- Links crosshead and crank of a hand-turned model engine, in full view.
- Datum: wrist pin axis, at the crosshead's front face; distances run forward from that face.
- Wrist pin: 5.95 mm across, 4.6 mm free length from the datum face.
- Crank pin: 7.95 mm across, parallel, 136 mm away; free length from 18.6 to 24 mm forward.
- The rod swings 13 degrees each way.
- A flywheel's rim comes within 33.5 mm of the wrist axis, and its front stands 15 mm forward. Its hub reaches 17 mm.
- Load: a few newtons; allow 100 N along the rod for a blocked piston, more near dead centre.
- Indoor use, oiled by hand. 400 a year.

The two pins lie in different planes, with the flywheel between. A straight rod would need a long overhung wrist pin, so I bend a flat bar instead: 4 mm S355 sheet, 16 mm wide, laser-cut, with reamed eyes and a 19 mm joggle made on a press brake.

The joggle starts just past the wrist's eye and is finished about 34 mm from the pin, where the rim comes closest. There the bar passes 4.3 mm in front of the rim. Bends have a 4 mm inside radius and keep clear of both holes.

At the crank the bar lies from 19.3 to 23.3 mm forward, with 0.7 mm free on each side to absorb the scatter of bending.

The offset costs at most 100 × 19 / 42.7 = 45 MPa. That leaves a factor of nearly eight for a jam near dead centre.

The model, in CadQuery:

```python
"""Connecting rod. The wrist's eye is at the origin, with its back on z = 0, 0.3 mm in front of the crosshead's face; the joggle carries the bar in front of the wheel."""

from math import radians, tan
import cadquery as cq

SHEET = 4
CRANK_PIN_D = 8
CON_L, CON_W, JOGGLE, JOGGLE_AT, JOGGLE_ANGLE, BEND_R = 136, 16, 19, 11, 43, 4
PIN_D = 6

top = JOGGLE_AT + JOGGLE / tan(radians(JOGGLE_ANGLE))
miter = SHEET / 2 * tan(radians(JOGGLE_ANGLE / 2))

# corners of the joggle on the sheet's two sides
inner = [(JOGGLE_AT - miter, SHEET), (top + miter, JOGGLE)]
outer = [(JOGGLE_AT + miter, 0), (top - miter, JOGGLE + SHEET)]


def bend(corner):
    """Selects the edge across the sheet at a corner of its profile."""
    return cq.selectors.NearestToPointSelector((corner[0], 0, corner[1]))


sheet = (
    cq.Workplane("XZ")
    .polyline([
        (-CON_W, 0), outer[0], inner[1], (CON_L + CON_W, JOGGLE),
        (CON_L + CON_W, JOGGLE + SHEET), outer[1], inner[0], (-CON_W, SHEET),
    ])
    .close()
    .extrude(CON_W, both=True)
    .edges(bend(inner[0])).fillet(BEND_R)
    .edges(bend(inner[1])).fillet(BEND_R)
    .edges(bend(outer[0])).fillet(BEND_R + SHEET)
    .edges(bend(outer[1])).fillet(BEND_R + SHEET)
)

# outline of the rod with its two pin holes
outline = (
    cq.Workplane("XY")
    .moveTo(CON_L / 2, 0).slot2D(CON_L + CON_W, CON_W)
    .moveTo(0, 0).circle(PIN_D / 2)
    .moveTo(CON_L, 0).circle(CRANK_PIN_D / 2)
    .extrude(2 * JOGGLE)
)

result = sheet.intersect(outline)
```
